- Job: the shell that sits on a child's forearm and carries a toy robot arm. Forearms are up to 70 mm wide and enter from below.
- Datum: the middle of the four pod fixings. x forward, y sideways, z up.
- Two battery pods, one on each flank, seat at y ±46. Each has two sockets 6.2 mm wide and 7 mm deep at x ±36, z 0, with 3.2 mm screw holes.
- A wire tongue 23.2 mm wide hinges on 4 mm pins at x 50, z 20, which reach y ±15.4.
- A liner plate closes the roof from below. Its upper face is at z 15, with 3.2 mm holes at x −41 and 21, y ±18.
- Two 1 mm wires leave each pod at x 36, z −11. One from each pod crosses a jaw on the liner at x 30, y ±21.5, whose floor is at z 19.1; the cuff has the upper jaw, 0.8 mm above it.
- A strap 25 mm wide and 1.3 mm thick crosses at x −7.
- Load on each pod: 3 N down and 0.5 N m, at a hinge at x 97.5.
- Indoor toy use; 40,000 a year.

The cuff is a thin saddle that must take two pods without spreading. I mould it in ABS with walls of about 2 mm, drawn upward. The pod bosses and strap slots face sideways, so each flank gets a slide.

Each pod's load about its fixings is 0.5 + 3 × 0.0975 = 0.8 N m. Over 72 mm that puts 11 N on each screw, and half of the 3 N adds 1.5 N at the front one. That makes about 12.5 N, which a 6 mm boss carries. The bosses stand 7 mm proud and also locate the pod.

The strap pulls on a bar about 4 mm thick under each slot. Two ribs, 17 mm either side of the strap's middle, tie that bar to the roof. They still leave 77 mm for the arm. The slots for the tongue's pins are open below, so the tongue drops in before the liner closes them. Four bosses under the roof take the liner's screws. The hoses and rosettes on the crest are decoration.

The model, in CadQuery:

```python
"""Cuff. The brief's datum, the middle of the four pod fixings, is at x -243, y 0, z 76 here."""

import math
import cadquery as cq

WALL = 2.0
SLIM = math.tan(math.radians(0.6))
BOSS_R = 3.0
PILOT_R = 1.15
CUFF_FOOT, FLANK, FLANK_TOP, SHOULDER, CROWN, ROOF = 34, 46, 90, 106, 112, 109.4
CUFF_SIDE = [(-308, 20), (-187.7, 20), (-189, 78), (-195, SHOULDER, 22), (-303, SHOULDER, 14), (-307, 84)]
CUFF_HEM = [(-330, 10), (-170, 10), (-170, 45), (-188, 45, 6), (-203, CUFF_FOOT, 14), (-330, CUFF_FOOT)]
CUFF_SECTION = [(FLANK, 20), (FLANK, FLANK_TOP), (42.5, SHOULDER, 2)]
CUFF_ROOM = [(44.4, 20), (43.6, 89.7), (40.8, SHOULDER - WALL)]
CUFF_ARCH = [(44.6, 20), (43, 66, 20), (37, 80, 10), (28, 83, 2), (26.5, 89)]
CREST = [(-185.5, 22, 3), (-215, 36, 45), (-252, 43, 70), (-292, 34, 45), (-317, 11, 20)]
CREST_LEVELS = [(89, 0), (90.5, 0.03), (107, 2.4), (CROWN, 6.2)]
HUB_X, EYELET_X, ROSETTE, CREST_HOSE = -254, -293, (-210, 12.5), (-271, -228, 26.5)
CREST_POCKET = [(-225, 2.5, 1), (-197, 2.5, 1), (-197, 17, 1), (-215, 25, 1), (-230, 20, 1)]
CREST_GROOVE = [(-268, 21.5), (-277, 21.5), (-277, 27), (-290, 24.5, 20), (-306, 7, 10)]
FLANK_NUTS = [(-293, 96.5), (-210, 96.5)]
LINER_Z, LINER_SCREWS = 89, [(x, y) for x in (-284, -222) for y in (-18, 18)]
CUFF_GRIP = (-213, 21.5, 95.5)
GRIP_GAP = 0.8
STRAP_X = -250
STRAP_W = 25
STRAP_SLOT = 39.5
STRAP_BAR = 48.2
STRAP_RIB = 17
LEDGE_FOOT, LEDGE_OUT = 78, 48.6  # a rim on each flank, over its pod
POD_X = -243
POD = [(-297, 43, 4), (-186.5, 43, 4), (-186, 66, 20), (-198, 88, 14), (-287, 88, 12), (-297, 68, 20)]
POD_BLISTER = [(-274, 84), (-208, 84), (-211, 90, 5), (-228, 96.5, 40), (-256, 96.5, 40), (-271, 90.5, 5)]
POD_MOUNTS, MOUNT_TOP = [(POD_X + x, 76) for x in (-36, 36)], 53
POD_WIRE = (POD_X + 36, 65)
TONGUE_PIVOT = (-193, 96)
TONGUE_W = 11.6

RIGHT = cq.Location(cq.Plane.named("XZ"))
FORWARD = cq.Location(cq.Plane.named("YZ"))


def group(*solids):
    """Several solids on one workplane, to be joined or cut together."""
    return cq.Workplane().newObject(solids)


def common(a, b):
    return a.intersect(b).clean()


def both(half):
    """An outline from its half at +y."""
    return [*half, *((p[0], -p[1], *p[2:]) for p in reversed(half))]


def arch(half):
    """A section (y, z) from its half at +y."""
    return [*half, *((-p[0], *p[1:]) for p in reversed(half))]


def pair(*solids):
    """Features and their mirror images on the other side of y = 0."""
    return [*solids, *(s.mirror("XZ") for s in solids)]


def rect(x0, x1, y0, y1, r=0):
    return [(x0, y0, r), (x1, y0, r), (x1, y1, r), (x0, y1, r)]


def polar(r, degrees, at=(0, 0)):
    return at[0] + r * math.cos(math.radians(degrees)), at[1] + r * math.sin(math.radians(degrees))


def strip(a, b, width, r=0):
    """The outline of a rib from a to b."""
    aim = math.degrees(math.atan2(b[1] - a[1], b[0] - a[0]))
    return [(*polar(width / 2, aim + turn, end), r) for end, turn in ((a, -90), (b, -90), (b, 90), (a, 90))]


def hexagon(at, r):
    return [(*polar(r, 60 * k, at), 1) for k in range(6)]


def corners(outline, z, inset, insets):
    """Start, end, centre and turn of each corner, moved inward by inset. A radius that any of the insets uses up is left sharp."""
    if sum(a[0] * b[1] - a[1] * b[0] for a, b in zip(outline, outline[1:] + outline[:1])) < 0:
        outline = outline[::-1]
    points, found = [cq.Vector(p[0], p[1], z) for p in outline], []
    for k, point in enumerate(points):
        u, v = (point - points[k - 1]).normalized(), (points[(k + 1) % len(points)] - point).normalized()
        n, m = cq.Vector(-u.y, u.x, 0), cq.Vector(-v.y, v.x, 0)
        turn, r = math.atan2(u.cross(v).z, u.dot(v)), (*outline[k], 0)[2]
        side, tip = math.copysign(1, turn), point + (n + m) * (inset / (1 + n.dot(m)))
        r = r - side * inset if r and all(r - side * d > 0.15 for d in insets) else 0
        run = r * math.tan(abs(turn) / 2)
        found.append((tip - u * run, tip + v * run, tip - u * run + n * (side * r), math.degrees(turn) if r else 0))
    return found


def stack(outline, *levels):
    """An outline extruded through levels (z, inset): draft and chamfers in one feature, with true planes and cones."""
    rings, faces = [corners(outline, z, d, [d for _, d in levels]) for z, d in levels], []
    for low, high in zip(rings, rings[1:]):
        for k, (start, end, centre, turn) in enumerate(low):
            if turn:
                section = cq.Wire.makePolygon([start, high[k][0], high[k][2], centre], close=True)
                wedge = cq.Solid.revolve(section, [], abs(turn), centre, centre + cq.Vector(0, 0, math.copysign(1, turn)))
                faces.extend(face for face in wedge.Faces() if face.geomType() != "PLANE")
            quad = cq.Wire.makePolygon([low[k - 1][1], start, high[k][0], high[k - 1][1]], close=True)
            faces.append(cq.Face.makeFromWires(quad))
    for ring in (rings[0], rings[-1]):
        edges = []
        for k, (start, end, centre, turn) in enumerate(ring):
            edges.append(cq.Edge.makeLine(ring[k - 1][1], start))
            if turn:
                middle = centre + ((start + end) * 0.5 - centre).normalized() * (start - centre).Length
                edges.append(cq.Edge.makeThreePointArc(start, middle, end))
        faces.append(cq.Face.makeFromWires(cq.Wire.assembleEdges(edges)))
    return cq.Solid.makeSolid(cq.Shell.makeShell(faces))


def block(outline, root, tip, edge=0, draft=SLIM, inset=0):
    """A pad or pocket that has its size at z = root and narrows toward z = tip, where its edge may be chamfered."""
    up, taper = math.copysign(1, tip - root), inset + (abs(tip - root) - edge) * draft
    return stack(outline, (root, inset), *([(tip - up * edge, taper)] if edge else []), (tip, taper + edge))


def blend(shape, r, foot):
    """The solid with its sharp edges rounded, but for those at z = foot."""
    solid = shape.Solids()[0]

    def sharp(edge):
        normals = [face.normalAt(edge.positionAt(0.5)) for face in edge.ancestors(solid, "Face").Faces()]
        return normals[0].dot(normals[-1]) < 0.97 and any(abs(edge.positionAt(u).z - foot) > 0.01 for u in (0, 0.5, 1))

    return solid.fillet(r, [edge for edge in solid.Edges() if sharp(edge)])


def across(profile, y0, y1, inset=0):
    """A side profile (x, z) extruded from y0 to y1."""
    return stack(profile, (-y1, inset), (-y0, inset)).moved(RIGHT)


def along(section, x0, x1):
    """A section (y, z) extruded from x0 to x1."""
    return stack(section, (x0, 0), (x1, 0)).moved(FORWARD)


def turned(profile, at=(0, 0), angle=360):
    """A profile (r, z) revolved about the upright through at."""
    feature = cq.Workplane("XZ", origin=(*at, 0)).polyline(profile).close().revolve(angle, (0, 0, 0), (0, 1, 0))
    return feature.solids().val()


def post(at, r, root, tip, edge=0):
    """A drafted boss, or the hole of a core pin, with radius r at its tip."""
    up = math.copysign(1, tip - root)
    return turned([(0, root), (r + abs(tip - root) * SLIM, root), *([(r, tip - up * edge)] if edge else []), (r - edge, tip), (0, tip)], at)


def pin(at, r, root, tip, edge=0):
    """A straight pin or hole, with a lead-in at its tip."""
    up = math.copysign(1, tip - root)
    return turned([(0, root), (r, root), *([(r, tip - up * edge)] if edge else []), (r - edge, tip), (0, tip)], at)


def pilot(at, mouth, floor, r=PILOT_R):
    """The hole of a thread-forming screw, with its lead-in."""
    way = math.copysign(1, floor - mouth)
    return turned([(0, mouth), (r + 0.35, mouth), (r, mouth + way * 0.5), (r - abs(floor - mouth) * SLIM, floor), (0, floor)], at)


def ribbed_hose(x0, x1, y, z, ribs=16):
    step = (x1 - x0 - 5) / ribs
    line = [(r, (k + f) * step) for k in range(ribs) for r, f in ((2.9, 0), (3.7, 0.35), (3.7, 0.65))]
    hose = turned([(0, -0.3), *line, (2.9, ribs * step), (3.3, ribs * step + 1.5), (1.2, x1 - x0), (0, x1 - x0)], angle=180)
    return hose.moved(cq.Location(cq.Plane(origin=(x0, y, z), xDir=(0, 1, 0), normal=(1, 0, 0))))


def rib(x, foot, y):
    return common(
        block(rect(x - 1.2, x + 1.2, y, 50), 105, foot),
        along([(30, foot), (45, foot), (44.6, 89.8), (41.6, 105), (30, 105)], -300, -190),
    )


field, (hose_x0, hose_x1, hose_y) = CROWN - 1.2, CREST_HOSE
body = common(across(CUFF_SIDE, -60, 60), along(arch(CUFF_SECTION), -320, -180))
cuff = cq.Workplane(obj=blend(body, 1.6, foot=20)).union(group(blend(stack(both(CREST), *CREST_LEVELS), 2, foot=LINER_Z)))
cuff = cuff.union(group(*pair(*(block(hexagon(at, 5.6), 41, FLANK + 0.9, 0.5).moved(RIGHT) for at in FLANK_NUTS))))
cuff = cuff.union(group(
    block(rect(-192, -184, -16, 16, 1.5), 89, 105.5, 1),
    block(rect(-192, -182.3, -14.2, 14.2, 1), 89, 104.6, 0.6),
))  # collar round the tongue
room = common(across(CUFF_SIDE, -60, 60, WALL), along(arch(CUFF_ROOM), -320, -180))
hollow = room.fuse(stack(both(CREST), (88, 2), (106.3, 4.3), (ROOF, 6.7))).clean()
cuff = cuff.cut(group(
    hollow,
    common(along(arch(CUFF_ARCH), -330, -170), block(rect(-330, -170, -43.9, 43.9), 10, 95)),
    across(CUFF_HEM, -60, 60),
))
cuff = cuff.cut(group(*pair(*(post(at, 2.7, FLANK + 1, FLANK - 1).moved(RIGHT) for at in FLANK_NUTS))))

# relief on the crest
cuff = cuff.cut(group(block(both(CREST_GROOVE), CROWN, field, 0.5), *pair(block(CREST_POCKET, CROWN, field, 0.6))))
cuff = cuff.union(group(
    turned([(0, 110), (24, 110), (24, 111.2), (18.2, 116), (16.4, 116), (14.6, 113), (10.4, 113), (9.6, 114.6), (5, 114.6), (4, 113.6), (0, 113.6)], (HUB_X, 0)),
    turned([(3.4, 110), (7.4, 110), (7.4, 112.4), (6.4, 113.4), (4.6, 113.4), (3.4, 112)], (EYELET_X, 0)),
    *pair(turned([(2.8, 110), (6.4, 110), (6.4, 111.8), (5.5, 112.8), (3.9, 112.8), (2.8, 111.5)], ROSETTE)),
))
cuff = cuff.union(group(
    *pair(*(block(strip(polar(5, aim, ROSETTE), polar(9.3, aim, ROSETTE), 2.4), 110, 112.2, 0.5) for aim in (30, 150, 200))),
    *pair(block(strip(polar(6, 60, (EYELET_X, 0)), polar(15, 60, (EYELET_X, 0)), 2.4), 110, 112.4, 0.5)),
))
cuff = cuff.union(group(*pair(ribbed_hose(hose_x0, hose_x1, hose_y, CROWN - 0.3))))
cuff = cuff.cut(group(block([(HUB_X + x, y, 0.5) for x, y in ((-8.6, 0), (0, -3.6), (8.6, 0), (0, 3.6))], 114.7, 113.8)))
ledge = common(
    block(POD, FLANK - 0.5, LEDGE_OUT, 0.4, inset=-1.6),
    block(rect(-310, -180, LEDGE_FOOT, 100), FLANK - 0.5, LEDGE_OUT),
)
ledge = ledge.cut(*(block(outline, LEDGE_OUT + 1, FLANK - 1, inset=-0.25) for outline in (POD, POD_BLISTER))).clean()
cuff = cuff.union(group(*pair(*(part.moved(RIGHT) for part in ledge.Solids()))))
cuff = cuff.cut(group(
    turned([(0, 109), (21.5, 109), (17.4, 113.4), (15, 111), (0, 111)], (HUB_X, 0)),
    *pair(block(rect(hose_x0 + 2, hose_x1 - 4, hose_y - 1.3, hose_y + 1.3), 109, 112.6, 0.6)),
))

# liner bosses and the seats of the tongue's pins
seat = common(block(rect(-199, -187, TONGUE_W + 0.45, TONGUE_W + 3.85), 110, 93.8), hollow.translate(cq.Vector(0.6, 0, 0.6)))
cuff = cuff.union(group(*(post(at, BOSS_R, 110, LINER_Z + WALL) for at in LINER_SCREWS), *pair(seat)))
px, pz = TONGUE_PIVOT
cuff = cuff.cut(group(
    *(pilot(at, LINER_Z + WALL, 108.6) for at in LINER_SCREWS),
    across([(px - 2.2, 90), (px + 2.2, 90), (px + 2.1, pz + 2.1, 1.9), (px - 2.1, pz + 2.1, 1.9)], -16, 16),
    block(rect(-189.9, -178, -TONGUE_W - 0.5, TONGUE_W + 0.5), 85, 103.2),
))

# pod bosses, wire holes with their gutters and jaws, and strap slots over a thick bar that two ribs tie to the roof
gx, gy, gz = CUFF_GRIP
gutter_room = hollow.translate(cq.Vector(0, 0.6, 0.6))
cuff = cuff.union(group(*pair(
    block(rect(STRAP_X - 35, STRAP_X + 35, CUFF_FOOT + 0.01, STRAP_SLOT, 1.5), FLANK - 0.5, STRAP_BAR, 0.6).moved(RIGHT),
    *(rib(STRAP_X + side * STRAP_RIB, CUFF_FOOT + 1, 38.6) for side in (-1, 1)),
    block(rect(gx - 1.05, gx + 1.05, gy - 2.5, gy + 2.5), 110, gz + GRIP_GAP / 2),
    *(common(rib(POD_WIRE[0] + side * 3.2, POD_WIRE[1] - 4, 39.6), gutter_room) for side in (-1, 1)),
)))
cuff = cuff.union(group(*pair(*(post(at, BOSS_R, FLANK - 0.5, MOUNT_TOP).moved(RIGHT) for at in POD_MOUNTS))))
cuff = cuff.cut(group(*pair(
    *(pilot(at, MOUNT_TOP, FLANK - 1.1).moved(RIGHT) for at in POD_MOUNTS),
    pin(POD_WIRE, 2, 43, FLANK + 1).moved(RIGHT),
    across(rect(STRAP_X - STRAP_W / 2 - 1, STRAP_X + STRAP_W / 2 + 1, STRAP_SLOT, STRAP_SLOT + 3, 0.6), 43, FLANK + 0.1),
)))

result = cuff
```
